We need the clear, single-use body of a cell culture insert, a million a year. It hangs in a well and carries a porous PTFE film, 0.05 mm thick, under its open lower end.

Heights are from the well's flat rim. The well is 35.5 mm across at the rim and 34.8 mm at its floor, 17.5 mm down. The next well's centre is 39.1 mm away and may hold another insert.

- The film lies 16 to 17 mm down and closes an opening of 4.6 to 4.8 cm², leak-tight all round.
- The body holds 4 mL above the film, and stays 2.5 mm off the well wall beside that liquid.
- Gas and a pipette tip, ideally 3 mm across, must pass down outside the liquid space.
- It centres itself when lowered and lifts out freely.
- A loose lid above must not stick to it.
- Its rim takes 10 N from a finger, downward or sideways.

Contact is with watery media at 4 to 37 °C.

The film and the tip compete for the same radius, so I start there. A 24.5 mm bore gives 4.71 cm². Round it, a flat land 1.5 mm wide lets the film be heat-sealed on: clear polystyrene melts into the pores long before PTFE melts.

The cup stops at a sill 9.8 mm up, which holds 4.7 mL. Three legs carry it to a ring of 32.9 mm bore. Between them, windows open upward and sideways. The gap outside the sill is 2.6 mm, so a 3 mm tip must lean.

A 37.8 mm flange rests on the rim, and a 35.0 mm step below it leaves 0.25 mm of play a side. Sloping ribs on the legs guide the step in. Step and flange make the ring 2.5 mm deep, to bear a finger over a window. Three 0.4 mm pads keep the lid off.

At this volume I injection-mould it. The ring's bore is wider than the cup, so the core forms the windows in a straight pull.

The part in CadQuery (millimetres):

```python
"""Body. The body as it is with the membrane sealed on, or as moulded.

Z runs upward from the land, the cup's lower end face; the well's rim is at Z = 16.5 (SEAT_Z).
"""

from math import radians, tan
import cadquery as cq

WELL_MOUTH_D, WELL_DEPTH = 35.5, 17.5
SIDE_PLAY, FLOOR_GAP = 0.25, 1
BORE_D = 24.5  # 4.7 cm2 of growth area
CUP_D = 27.5
BORE_DRAFT, CUP_DRAFT = 1, 0.5
SILL_Z = 9.8
LEDGE_W = 0.3
GATE_W, GATE_H, GATE_Z = 1, 1.7, 5.3  # the oval scar under one window, in the thickest wall
SCAR_H = 0.1
WINDOWS = 3
WINDOW_W = 9.8  # at the sill
WINDOW_FLARE = 10
LEG_LEAN = 7  # the mould's halves shut on this slope in the windows
KNEE_FILLET, KNEE_ROOT_FILLET = 0.8, 0.5
SHOULDER_T = 1.3
RIB_T = 0.5  # at its tip
RIB_DRAFT = 1
RING_BORE_D = 32.9  # leaves 2.6 outside the sill for a pipette tip
RING_Z = 15
RING_DRAFT = 3
STEP_D = WELL_MOUTH_D - 2 * SIDE_PLAY
LEAD_W, LEAD_H = 0.4, 0.6  # the lead-in at the step's foot
FLANGE_D = 37.8  # lies on the well's rim and clears its neighbours
FLANGE_T = 1
SEAT_Z = WELL_DEPTH - FLOOR_GAP
PAD_L, PAD_W, PAD_H = 3.2, 1.1, 0.4
PAD_R = 17.4
BLEND = 0.3
ROOT_FILLET, MOUTH_FILLET = 0.1, 0.2
MELT_DOWN, MELT_ROOM = 0.04, 0.15  # the land is moulded proud, with a chamfer that keeps melt out of the bore
LIP_D, LIP_H = 27.8, 0.5  # the seal's melt, trimmed with the membrane; its fine cutting marks are left off
TOP_Z = SEAT_Z + FLANGE_T
LEAD_Z = RING_Z + LEAD_H
SILL_IN_R = BORE_D / 2 + SILL_Z * tan(radians(BORE_DRAFT))
SILL_OUT_R = CUP_D / 2 + SILL_Z * tan(radians(CUP_DRAFT))
KNEE_OUT_R = SILL_OUT_R + (RING_Z - SILL_Z) * tan(radians(LEG_LEAN))
KNEE_IN_R = SILL_IN_R + LEDGE_W + (RING_Z + SHOULDER_T - SILL_Z) * tan(radians(LEG_LEAN))
SCAR_R = CUP_D / 2 + GATE_Z * tan(radians(CUP_DRAFT)) + SCAR_H


def ring_bore_r(z):
    return RING_BORE_D / 2 + (z - RING_Z) * tan(radians(RING_DRAFT))


def step_r(z):
    return STEP_D / 2 - (SEAT_Z - z) * tan(radians(RING_DRAFT))


def turned(plane, points, *fillets):
    """A profile of (r, z) points turned about Z, with (point, radius) fillets at its corners."""
    section = cq.Sketch().polygon([*points, points[0]])
    for (r, z), radius in fillets:
        section = section.reset().vertices(cq.selectors.NearestToPointSelector((r, z, 0))).fillet(radius)
    return cq.Workplane(plane).placeSketch(section.reset()).revolve(360, (0, 0, 0), (0, 1, 0))


def wedge(width, flare, profile, corner=0):
    """A radial wedge along X that widens upward and ends on a turned profile of rising (r, z) points."""
    z0, z1 = profile[0][1], profile[-1][1]
    top = width + 2 * (z1 - z0) * tan(radians(flare))
    outline = cq.Sketch().polygon(
        [(-width / 2, z0), (width / 2, z0), (top / 2, z1), (-top / 2, z1), (-width / 2, z0)]
    )
    if corner:
        outline = outline.reset().vertices("<Y").fillet(corner).reset()
    block = cq.Workplane("YZ").placeSketch(outline).extrude(FLANGE_D)
    return block.intersect(turned("YZ", [(0, z0), *profile, (0, z1)]))


def gate(end_r):
    """The oval gate, from inside the cup's wall out to end_r."""
    return (
        cq.Workplane("YZ", origin=(SILL_IN_R, 0, GATE_Z))
        .ellipse(GATE_W / 2, GATE_H / 2)
        .extrude(end_r - SILL_IN_R)
    )


def outer_form():
    """The outside of cup, legs, step and flange, as one solid."""
    knee = (KNEE_OUT_R, RING_Z)
    rim = (FLANGE_D / 2 - FLANGE_T * tan(radians(RING_DRAFT)), TOP_Z)
    lead = (step_r(LEAD_Z), LEAD_Z)
    root = (STEP_D / 2, SEAT_Z)
    return turned(
        "XZ",
        [(0, 0), (CUP_D / 2, 0), (SILL_OUT_R, SILL_Z), knee, (step_r(RING_Z) - LEAD_W, RING_Z), lead,
         root, (FLANGE_D / 2, SEAT_Z), rim, (0, TOP_Z)],
        (knee, KNEE_ROOT_FILLET),
        (rim, BLEND),
        (root, ROOT_FILLET),
    )


sealed = True

form, scar = outer_form(), gate(SCAR_R)
rib = wedge(RIB_T, RIB_DRAFT, [(SILL_OUT_R, SILL_Z), (step_r(RING_Z), RING_Z), (step_r(LEAD_Z), LEAD_Z)])
window = wedge(WINDOW_W, WINDOW_FLARE, [(FLANGE_D / 2, z) for z in (SILL_Z, TOP_Z)], BLEND)
ledge = (SILL_IN_R + LEDGE_W, SILL_Z)
shoulder_z = RING_Z + SHOULDER_T
knee = (KNEE_IN_R, shoulder_z)
body = form.union(scar)

# A rib on each leg stands proud of the step's lead-in, and brings that inside the well's mouth.
for i in range(WINDOWS):
    body = body.union(rib.rotate((0, 0, 0), (0, 0, 1), 180 + i * 360 / WINDOWS))

# Sealing melts the land down and leaves a fine lip round it.
if sealed:
    body = body.union(turned("XZ", [(CUP_D / 2, 0), (LIP_D / 2, 0), (CUP_D / 2, LIP_H)]))
else:
    body = body.union(cq.Workplane("XY").circle(CUP_D / 2).circle(BORE_D / 2).extrude(-MELT_DOWN))
    body = body.cut(
        turned("XZ", [(0, -MELT_DOWN), (BORE_D / 2 + MELT_ROOM, -MELT_DOWN),
                      (BORE_D / 2, MELT_ROOM - MELT_DOWN), (0, MELT_ROOM - MELT_DOWN)])
    )

# The windows pass gas and a pipette tip to the lower compartment.
legs = turned(
    "XZ",
    [ledge, knee, (STEP_D / 2, shoulder_z), (STEP_D / 2, SILL_Z)],
    (knee, KNEE_FILLET),
)
for i in range(WINDOWS):
    legs = legs.cut(window.rotate((0, 0, 0), (0, 0, 1), i * 360 / WINDOWS), clean=False)

# Bore, ledge and shoulders
room = turned(
    "XZ",
    [(0, 0), (BORE_D / 2, 0), (SILL_IN_R, SILL_Z), (ring_bore_r(SILL_Z), SILL_Z),
     (ring_bore_r(TOP_Z), TOP_Z), (0, TOP_Z)],
).cut(legs, clean=False)
body = body.cut(room, clean=False)
body = body.faces(">Z").edges(cq.selectors.RadiusNthSelector(0)).fillet(MOUTH_FILLET)

# The pads keep the plate's lid off the flange.
pads = (
    cq.Workplane("XY", origin=(0, 0, TOP_Z))
    .polarArray(PAD_R, 0, 360, WINDOWS)
    .slot2D(PAD_L, PAD_W, 90)
    .extrude(PAD_H)
    .faces(">Z")
    .edges()
    .fillet(BLEND)
)
body = body.union(pads, clean=False)

result = body
```
